- Carries the air cylinder of a small press out over the work.
- Datum: the upright's front face, at its top.
- Beneath: the upright, 20 thick and 140 wide, with M8 threads 10 mm behind the datum, on the centre line and 36 to each side. Two ribs behind it, 60 to each side, reach back to 65 mm; each has an M8 thread at 48 mm.
- Above: a cylinder 114 mm square, its axis 90 mm in front of the datum, with M10 threads 20 deep on an 89 mm square.
- Its 25 mm rod works downward through the part, with a coupling up to 32 mm across.
- It pushes with 3.5 kN at 5 bar and 4.2 kN at 6 bar.
- 12 a year.

The cylinder lifts this plate like a lever whose back edge presses on the ribs. At 4.2 kN the three front M8 screws take about 3.7 kN each, well within their preload.

Bending is greatest at that row of screws: 4.2 kN x 100 mm = 420 N m. With 15 mm taken off the width for each counterbore, a 20 mm plate still has 95 mm there, and sees 66 MPa. It gives about 0.07 mm at the cylinder, which the stroke setting can take up.

I saw it from 140 x 20 flat bar in S235, as wide as the upright, and mill only ends and holes. It is 215 long: 3 mm beyond the cylinder in front, flush with the ribs behind. The 36 mm hole lets the coupling through. The M10 heads are sunk from below and the M8 heads from above.

The part in build123d (millimetres):

```python
"""Crown."""

from collections import namedtuple
from build123d import *

UP = (0, 0, 1)
DOWN = (0, 0, -1)
CUT = Mode.SUBTRACT


def grid(xs, ys, zs):
    return [(x, y, z) for x in xs for y in ys for z in zs]


def pair(half, middle=0):
    return middle - half, middle + half


def moved(place, points):
    return [tuple((place * Pos(p)).position) for p in points]


def level(points, z):
    return [(x, y, z) for x, y, _ in points]


def facing(at, way, x_dir=None):
    return Plane(at, x_dir=x_dir, z_dir=way).location


CLEARANCE = {3: 3.4, 4: 4.5, 5: 5.5, 6: 6.6, 8: 9, 10: 11, 12: 13.5}
COUNTERBORE = {3: 6.5, 4: 8, 5: 10, 6: 11, 8: 15, 10: 18, 12: 20}
HEAD_SINK = 0.5
PRESS_W = 140
PRESS_T = 20
CROWN = (-150, 65)
BRACE_Y = (PRESS_W - PRESS_T) / 2
UPRIGHT_ENDS = grid([PRESS_T / 2], (-36, 0, 36), [0])
BRACE_TOP = 48
PRESS_AXIS = -90
PRESS_CYLINDER_SCREWS = grid(pair(44.5), pair(44.5), [0])
Drilled = namedtuple("Drilled", "kind at way d depth through head pitch")
HOLES = []


def block(xs, ys, zs, mode=Mode.ADD):
    with Locations((min(xs), min(ys), min(zs))):
        Box(abs(xs[1] - xs[0]), abs(ys[1] - ys[0]), abs(zs[1] - zs[0]), align=Align.MIN, mode=mode)


def boss(points, way, d, length, mode=Mode.ADD):
    """A round that stands on each point, along way."""
    with Locations([facing(p, way) for p in points]):
        Cylinder(d / 2, length, align=(Align.CENTER, Align.CENTER, Align.MIN), mode=mode)


def bore(points, way, d, depth):
    """A round hole into the face that looks along way."""
    boss(points, -Vector(way), d, depth, CUT)


def note(kind, points, way, d, depth, through=True, head=None, pitch=None):
    HOLES.extend(Drilled(kind, tuple(p), tuple(way), d, depth, through, head, pitch) for p in points)


def stepped(points, way, d, depth, head):
    bore(points, way, d, depth)
    bore(points, way, *head)
    note("counterbore", points, way, d, depth, head=head)


def counterbored(points, way, size, depth):
    stepped(points, way, CLEARANCE[size], depth, (COUNTERBORE[size], size + HEAD_SINK))


CROWN_SCREWS = UPRIGHT_ENDS + grid([BRACE_TOP], pair(BRACE_Y), [0])

with BuildPart() as part:
    block(CROWN, pair(PRESS_W / 2), (0, PRESS_T))
    bore([(PRESS_AXIS, 0, PRESS_T)], UP, 36, PRESS_T)
    counterbored(level(CROWN_SCREWS, PRESS_T), UP, 8, PRESS_T)
    counterbored(moved(Pos(PRESS_AXIS, 0), PRESS_CYLINDER_SCREWS), DOWN, 10, PRESS_T)

result = part.part
```
